Two of these cheeks, 100 a year, enclose a lift nut's housing at one end of a printer axis and carry the axis's rods, with up to 10 N of weight on each. Measured from the lift screw's axis and the rods' plane, with x outward along the axis: the housing's side face is at y = 7 and has M4 bolts at x = ±7.5, z = ±9, with 12 mm washers; a nut block beside it spans x = 12.5 to 22.5; the 8 mm rod lies at y = 26, where a loose jaw is pulled inward by M4 screws at x = 17.5, z = ±9 that end in the nut block. An end bracket bears on the piece at x = 22.5, and a carriage comes as near as x = −13.5; the room is indoors.

The piece is a flat cheek with one leg out to the rod. The cheek is 5 mm thick and 36 x 36 mm, which covers the housing and the nut block and ends at x = 22.5, where the bracket bears.

The leg is 10 mm wide, like the nut block, stands 13.5 mm out from the cheek and is 28 mm high. It ends 0.5 mm short of the rod's middle, in a round seat, so that the opposite jaw can close. The jaw's two screws run through the whole leg.

That decides how I print it: in ABS on the inner face, with the leg standing up. The layers lie across the leg, normally its weak direction, but the screws keep them pressed together. The face against the housing comes out flat.

Two of the housing's bolts stand close beside the leg. I cut 13 mm round recesses into its flank, so that their washers and a socket fit.

The model, in CadQuery:

```python
"""Idler side plate."""

import cadquery as cq

ROD_D = 8
ROD_Y = 26
M4_HOLE = 4.4
LEAD_IN = 0.4
BOLT_Z = 9  # paired bolts lie this far above and below what they clamp
TRAP_IN = 13.5
TRAP_OUT = 12.5
TRAP_W = 14
TRAP_H = 18
TRAP_BOLT_X = 7.5
SIDE_T, LEG_W, LEG_H, SOCKET_ROOM = 5, 10, 28, 13
SIDE_Y, LEG_X = TRAP_W / 2 + SIDE_T, TRAP_OUT + LEG_W / 2
SIDE_GAP = 0.5
SIDES = (-1, 1)

cheek = (
    cq.Workplane("XY", origin=(-TRAP_IN, TRAP_W / 2, 0))
    .box(TRAP_IN + TRAP_OUT + LEG_W, SIDE_T, 2 * TRAP_H, centered=(False, False, True))
    .edges("|Y")
    .fillet(1)
)

leg = cq.Workplane("XY", origin=(LEG_X, SIDE_Y, 0)).box(
    LEG_W, ROD_Y - SIDE_GAP - SIDE_Y, LEG_H, centered=(True, False, True)
)
rod = cq.Workplane("YZ", origin=(TRAP_OUT, ROD_Y, 0)).circle(ROD_D / 2).extrude(LEG_W)
# Room for the washer and the socket beside the leg
sockets = (
    cq.Workplane("ZX", origin=(0, SIDE_Y, 0))
    .pushPoints([(level * BOLT_Z, TRAP_BOLT_X) for level in SIDES])
    .circle(SOCKET_ROOM / 2)
    .extrude(ROD_Y)
)

# Through holes with a lead-in at both mouths
plate = (
    cheek.union(leg.cut(rod).cut(sockets))
    .copyWorkplane(cq.Workplane("XZ", origin=(0, TRAP_W / 2, 0)))
    .pushPoints([(x, level * BOLT_Z) for x in (-TRAP_BOLT_X, TRAP_BOLT_X, LEG_X) for level in SIDES])
    .hole(M4_HOLE)
    .edges("%CIRCLE")
    .filter(lambda e: abs(e.radius() - M4_HOLE / 2) < 1e-4)
    .chamfer(LEAD_IN)
)

result = plate
```
